The light hood of our scanning rover hangs from a level rectangular frame, and this is its right-hand rail. Five a year.

Front and rear rails of 50 x 40 mm aluminium tube, 50 mm lying flat, meet it at square corners. Their centre lines are 402 mm apart. Take the midpoint between them as datum.

The hood's side wall screws to the rail's inner face at mid-height, with M5 screws 101 mm forward and 99 mm behind the datum. The tube can't be reached inside. A mast stands on top. Its two M8 bolts pull 16 kN each into tapped aluminium bosses, 22 mm in diameter and 40 mm long, that stand through the rail 49 and 129 mm behind the datum.

The hood's overhang bends the rail with up to 26 Nm, three times that over bumps. It works outdoors in all weather.

The rail continues the neighbours' section, 50 x 40 x 2 mm in 6063-T6, so the corners can be mitred at 45° and welded all round with no open ends. It measures 402 mm along its middle and 452 mm on the outer side.

The mast's bosses need 22.25 mm holes through top and bottom. Laid flat, the 50 mm side leaves nearly 14 mm beside each hole. On a 40 mm face it would be 9. Through a hole the section modulus falls to about 2,800 mm³, so 78 Nm gives 28 MPa, acceptable next to a weld. The bosses carry the bolts' clamping force, which would crush a bare 2 mm wall.

On the inner face two countersunk 7 mm holes take blind rivet nuts for the wall's screws. Sawing and drilling are all the work before welding. The rail is powder coated with the frame, with its threads' seats plugged.

CAD program (build123d, mm):

```python
"""Right rim."""

from collections import namedtuple
from build123d import *

SIDES = (-1, 1)  # left, right
UP = (0, 0, 1)
LEFT = (-1, 0, 0)
Section = namedtuple("Section", "w h wall")
RIM = Section(50, 40, 2)
RIVET_NUT = {5: (7, 8.4, 12), 8: (11, 12.4, 18)}  # body, countersunk head, length
HOOD_W = 836
SHIM = 2  # between the rim and the side and rear walls, packed to suit the welded rim
HOOD_FRONT = 55
HOOD_BOTTOM = 255
RIM_BOTTOM = 670
HOOD_D = 350
RIM_SCREW_DY = 100
HOOD_Y = HOOD_FRONT + HOOD_D / 2
RIM_TOP = RIM_BOTTOM + RIM.h
RIM_Z = RIM_BOTTOM + RIM.h / 2
RIM_X = (HOOD_W + RIM.w) / 2 + SHIM
RIM_Y = HOOD_Y + SHIM / 2
RIM_DY = (HOOD_D + SHIM + RIM.w) / 2
MAST_Y = 320
POST_X = -108
MAST_BOLTS = 80
RIM_BOSS_HOLE = 22.25
POST_Y = HOOD_FRONT - RIM.w / 2


def spot(way, x, y, z):
    """A point on a face, with its z axis along the way out of that face."""
    return Location(Plane((x, y, z), z_dir=way))


def on(place, spots):
    return [place * s for s in spots]


TURN = {-1: Rot(0, 0, 180), 1: Rot(0, 0, 0)}  # the left or front copy is the other one turned round
RIM_SIDE_AT = [Pos(s * RIM_X, RIM_Y, RIM_Z) * Rot(0, 0, -90 * s) for s in SIDES]
SIDE_WALL_AT = [Pos(s * HOOD_W / 2, HOOD_Y, HOOD_BOTTOM) * TURN[s] for s in SIDES]
MAST_FOOT_AT = [*(Pos(s * RIM_X, MAST_Y, RIM_TOP) for s in SIDES), Pos(POST_X, POST_Y, RIM_TOP) * Rot(0, 0, 90)]
FOOT_PLATE_BOLTS = [spot(UP, 0, s * MAST_BOLTS / 2, 0) for s in SIDES]
MAST_SCREWS = [on(foot, FOOT_PLATE_BOLTS) for foot in MAST_FOOT_AT]
SIDE_WALL_SCREWS = [spot(LEFT, 0, s * RIM_SCREW_DY, RIM_Z - HOOD_BOTTOM) for s in SIDES]
SIDE_RIM_SEATS = [on(wall * Pos(SHIM, 0, 0), SIDE_WALL_SCREWS) for wall in SIDE_WALL_AT]


def barrel(d, z0, z1, at=(Location(),), mode=Mode.ADD):
    """A cylinder along the z axis of each place."""
    with Locations(*(place * Pos(0, 0, (z0 + z1) / 2) for place in at)):
        Cylinder(d / 2, abs(z1 - z0), mode=mode)


def holes(spots, d, at=Location(), under=7, over=9):
    """Holes through the wall at each spot; at is the piece's own place among the spots."""
    barrel(d, -under, over, on(at.inverse(), spots), Mode.SUBTRACT)


def seats(spots, size, at=Location()):
    """Countersunk holes for rivet nuts."""
    body, head, _ = RIVET_NUT[size]
    with Locations(*on(at.inverse(), spots)):
        CounterSinkHole(body / 2, head / 2, depth=5, counter_sink_angle=90)


def tube(section, plane, start, end):
    """A length of box section along the plane's normal."""
    with BuildSketch(plane.offset(start)) as ring:
        Rectangle(section.w, section.h)
        Rectangle(section.w - 2 * section.wall, section.h - 2 * section.wall, mode=Mode.SUBTRACT)
    extrude(ring.sketch, amount=end - start)


def rim_rail(length):
    """A rail along x, mitred at both ends, with its long side toward +y; length is along its middle."""
    tube(RIM, Plane.YZ, -length, length)
    for s in SIDES:
        split(bisect_by=Plane((s * length / 2, 0, 0), z_dir=(s, -1, 0)), keep=Keep.BOTTOM)


with BuildPart() as rail:
    rim_rail(2 * RIM_DY)
    seats(SIDE_RIM_SEATS[1], 5, RIM_SIDE_AT[1])
    holes(MAST_SCREWS[1], RIM_BOSS_HOLE, RIM_SIDE_AT[1], under=RIM.h)

result = rail.part
```
